This part holds three AAA cells in the belly of a walking toy, under its gearbox. The trunk's halves close on it sideways. Datum: the centre cell's axis, midway between the contacts; 100,000 a year.
- Cells: up to 10.5 x 44.5 mm, side by side at 11.2 mm, inserted from below; plus pip at least 0.8 mm.
- Contacts: 0.4 mm plates, two 8.6 and two 19.8 mm wide, inner faces 47.4 mm apart, with 0.6 mm dimples. Each has a 2 mm tag to be folded above. A spring on the contact, 2.5 mm long under load, presses on each cell's minus end.
- A reversed cell must make no contact.
- Trunk sockets: 3.2 mm bores, 13 mm fore and aft, 2.6 mm up, from 18.1 to 20.7 mm out on each side.
- Gearbox underside: 7 mm up; 1 mm up behind the cells. Its left face is 11.7 mm out, and the fuse stands beside it.
- Door screw: 30 mm to the rear, into a heat-set M2.5 x 4 insert (3.5 mm hole) starting 4.2 mm below the datum. The door's boss, with a 0.5 mm screw retainer on it, reaches up to 5.1 mm below the datum; the trunk's belly on both sides of it slopes up outward and to the rear, from about 7.4 to 6.8 mm below.
- A 6.9 x 3 mm disc fuse stands on top, left front.

The tray has to place cells, contacts and door screw relative to each other, so one ABS moulding carries all of them. It is an open box with 1.2 mm walls, its top 6.5 mm above the cells' axis, just under the gearbox.

Four 3 mm pegs enter the trunk's sockets as the halves close; no screws are needed. The contact plates slide into slots from below, and their tags pass the top and are folded down.

Lips hold the plates and also guard against reversal. They stand 1.25 mm before the plate, 0.65 mm past the dimple. A pip of 0.8 mm reaches the dimple; a flat minus end stops at the lips.

A ledge behind the box carries the insert in a 7.2 mm boss, about twice the hole's width, so that the wall survives the hot insert. Two feet end about 0.15 mm above the highest of the belly under them, and stop the ledge there when the door pulls it down. Two cheeks on the top keep the fuse upright. The inner one clears the gearbox's left face by only 0.05 mm, less than the mouldings vary; it must become 0.3 mm thinner on that side. The mould parts at the rim, with a step up to the middle of each peg.

The part in CadQuery (millimetres):

```python
"""Battery tray. Z = 0 is the floor under the toy, 48.4 below the brief's datum; +X is the toy's left, and -Y its front."""

import math
import cadquery as cq

DRAFT, LEAD = 0.6, 0.5  # on ribs and bosses, unless another is given; the lead-in of pegs
CELL_L = 44.3
CELL_PITCH = 11.2
CELL_Z = 48.4
CONTACT_T = 0.4
CONTACT_W = 8.6
TAG_W = 2
DIMPLE_H = 0.6
LIP_STAND = 1.25
CELL_SPRING_L = 2.5
BAY_X, BAY_Y, BAY_TOP, TRAY_WALL = CELL_PITCH + 5.5, (CELL_L + CELL_SPRING_L + DIMPLE_H) / 2 + CONTACT_T, CELL_Z + 5.3, 1.2
TRAY_RIM, TRAY_PEG_Y, TRAY_PEG_Z, TRAY_PEG_D, TRAY_PEG_X = (44, 47.4), 13, 51, 3, 20.4
DOOR_SCREW_Y = 30
DOOR_BOSS_Z = 42.8
RETAINER_T = 0.5
INSERT_Z = 44.2
INSERT_D = 3.5
INSERT_L = 4
LEDGE_Z, LEDGE_X, LEDGE_FOOT_Z = DOOR_BOSS_Z + RETAINER_T, 9.2, 41.75
FUSE_D = 6.9
FUSE_T = 3
FUSE_CHEEK = 1.05
FUSE_AT = cq.Vector(14.35, -15.5, BAY_TOP + TRAY_WALL + FUSE_D / 2 + 0.05)


def rib(at, w, h, length, draft=DRAFT, way=-1):
    """A block w x h at a point, which narrows by the draft along its way: -1 is down, 1 is up."""
    lean = 2 * length * math.tan(math.radians(draft))
    return (
        cq.Workplane(cq.Plane(at, (1, 0, 0), (0, 0, way)))
        .rect(w, h)
        .workplane(offset=length)
        .rect(w - lean, h - lean)
        .loft(ruled=True)
    )


CONTACTS = [(way, x * way, wide) for way in (1, -1) for x, wide in ((CELL_PITCH, CONTACT_W), (-CELL_PITCH / 2, CONTACT_W + CELL_PITCH))]  # way 1: at the front
TAG_X = CELL_PITCH + CONTACT_W / 2 - TAG_W / 2 - 0.9


def below_tray():
    mid, side = TRAY_RIM
    x = BAY_X + TRAY_WALL + 0.5
    rim = [(-45, 20), (45, 20), (45, side), (x - 1.5, side), (CELL_PITCH + 1, mid), (-CELL_PITCH - 1, mid), (1.5 - x, side), (-45, side)]
    return cq.Workplane("XZ", origin=(0, 50, 0)).polyline(rim).close().extrude(95)


top = BAY_TOP + TRAY_WALL

# the outside, with a chamfer of 1 x 1.6 round its top
w, h = 2 * (BAY_X + TRAY_WALL), 2 * (BAY_Y + TRAY_WALL)
slope = 2 * math.tan(math.radians(0.5))
tray = (
    cq.Workplane(cq.Plane((0, 0, top), (1, 0, 0), (0, 0, -1)))
    .rect(w - 2, h - 2)
    .workplane(offset=1.6)
    .rect(w + 1.6 * slope, h + 1.6 * slope)
    .workplane(offset=12 - 1.6)
    .rect(w + 12 * slope, h + 12 * slope)
    .loft(ruled=True)
)
tray = tray.cut(rib((0, 0, BAY_TOP), 2 * BAY_X, 2 * BAY_Y - 0.2, 12, -0.5))
for side in (1, -1):
    tray = tray.union(rib((side * CELL_PITCH / 2, 0, BAY_TOP), 1.1, 2 * BAY_Y, 3))
for x, wide in ((CELL_PITCH / 2, 4.4), (BAY_X - 0.6, 2.3)):  # lips before the contacts
    for way in (1, -1):
        for side in (1, -1) if wide < 3 else (way,):
            tray = tray.union(rib((x * side, -way * (BAY_Y - CONTACT_T), BAY_TOP), wide + 0.3, 2 * LIP_STAND, 11, 0.5))
tray = tray.cut(below_tray())
for way, x, wide in CONTACTS:
    tray = tray.cut(rib((x, -way * (BAY_Y - CONTACT_T / 2 - 0.03), BAY_TOP), wide + 0.15, CONTACT_T + 0.06, 12, -0.55))
tray = tray.cut(
    cq.Workplane("XY", origin=(0, 0, top))
    .rarray(2 * TAG_X, 2 * BAY_Y - 0.9, 2, 2)
    .box(TAG_W + 0.3, 0.9, 4)
)

pegs = (
    cq.Workplane("YZ", origin=(BAY_X + 0.6, 0, TRAY_PEG_Z))
    .pushPoints([(TRAY_PEG_Y, 0), (-TRAY_PEG_Y, 0)])
    .circle(TRAY_PEG_D / 2)
    .extrude(TRAY_PEG_X - BAY_X - 0.6)
    .faces(">X")
    .chamfer(LEAD)
)
tray = tray.union(pegs).union(pegs.mirror("YZ", (0, 0, 0)))

for k in (-1, 1):  # the fuse stands between these cheeks
    at = (FUSE_AT.x + k * (FUSE_T + FUSE_CHEEK + 0.1) / 2, FUSE_AT.y, top)
    tray = tray.union(rib(at, FUSE_CHEEK + 0.06, FUSE_D - 1, FUSE_D / 2 + 0.6, 0.5, way=1))

# the ledge for the door's screw, with two feet that stop it on the belly
tray = tray.union(
    cq.Workplane("XY", origin=(0, BAY_Y + 0.3, LEDGE_Z))
    .box(2 * LEDGE_X, DOOR_SCREW_Y + 3.8 - BAY_Y - 0.3, 2, centered=(True, False, False))
)
for side in (1, -1):
    tray = tray.union(rib((side * (LEDGE_X - 1.15), DOOR_SCREW_Y, LEDGE_Z), 2.2, 2.4, LEDGE_Z - LEDGE_FOOT_Z, 1))
tray = tray.union(
    cq.Workplane("XY", origin=(0, DOOR_SCREW_Y, LEDGE_Z + 2))
    .circle(INSERT_D + 0.1)
    .extrude(INSERT_Z + INSERT_L - LEDGE_Z - 2, taper=DRAFT)
)
tray = tray.cut(cq.Workplane("XY", origin=(0, DOOR_SCREW_Y, INSERT_Z)).circle(INSERT_D / 2).extrude(INSERT_L))
tray = tray.cut(cq.Workplane("XY", origin=(0, DOOR_SCREW_Y, LEDGE_Z)).circle(2.8 / 2).extrude(3))

result = tray
```
